- A small wheel that runs under the jaw of a guitar capo and lifts it as the lever closes.
- Axle: 2.4 mm, steel, between two ears 10.0 mm apart.
- Below: the bracket's floor is 5.0 mm from the axle's centre. A dimple 0.5 mm high rises from it under the wheel, and comes to 4.7 mm from that centre.
- Above: a brass track with a flat floor 4.6 mm wide, 0.4 mm deep, with flanks of 2 mm radius. Beside the track the jaw's underside is 9 mm wide, and only the tread may touch it.
- Load: up to 210 N, standing for hours; rolling only a few millimetres under load.
- Friction counts, since a finger closes the capo. No oil, as it would reach the guitar.
- 100,000 a year, from 0 to 60 °C.

Running dry on steel and brass points to acetal, and at 100,000 a year it is injection moulded.

The tread is 8 mm in diameter, which leaves 1.0 mm to the bracket's floor and 0.7 mm to the dimple. A large wheel on a thin axle also keeps friction low. The rim is 4.2 mm wide with 0.4 mm corners, so it sits on the track's 4.6 mm floor without climbing the flanks.

The hub reaches out to 9.7 mm and fills the room between the ears with 0.3 mm to spare, which keeps the rim in the middle. It also spreads the load on the axle: 210 / (2.4 x 9.7) = 9 MPa. At 5 mm diameter the hub stays 1.1 mm clear of the jaw's underside.

The bore is 2.6 mm, for 0.2 mm of running play. The wall is nowhere thicker than 2.7 mm, so it cools without deep sink marks.

The part in OpenSCAD (millimetres):

```openscad
// Roller. The rim runs in the jaw's track; the hub fills the room between the ears.

$fn = 96;

EAR_BEND_R = 1.2;
BASE_WIDTH = 7.6;
EAR_GAP = BASE_WIDTH + 2 * EAR_BEND_R;
ROLLER_D = 8;
RING_D = 6.4;
ROLLER_EDGE = 0.4;
RIM_WIDTH = 4.2;
RING_WIDTH = 4.6;
HUB_D = 5;
HUB_WIDTH = EAR_GAP - 0.3;
ROLLER_BORE = 2.6;

module rim_profile() {
    offset(r = ROLLER_EDGE)
        offset(delta = -ROLLER_EDGE)
            square([ROLLER_D, RIM_WIDTH], center = true);
}

// Ring and hub, with a fillet where the hub meets the ring.
module hub_profile() {
    offset(r = -ROLLER_EDGE)
        offset(delta = ROLLER_EDGE) {
            square([RING_D, RING_WIDTH], center = true);
            square([HUB_D, HUB_WIDTH], center = true);
        }
}

module roller() {
    rotate_extrude()
        intersection() {
            union() {
                rim_profile();
                hub_profile();
            }
            // Only the section outside the bore is revolved.
            translate([ROLLER_BORE / 2, -HUB_WIDTH])
                square([ROLLER_D, 2 * HUB_WIDTH]);
        }
}

roller();
```
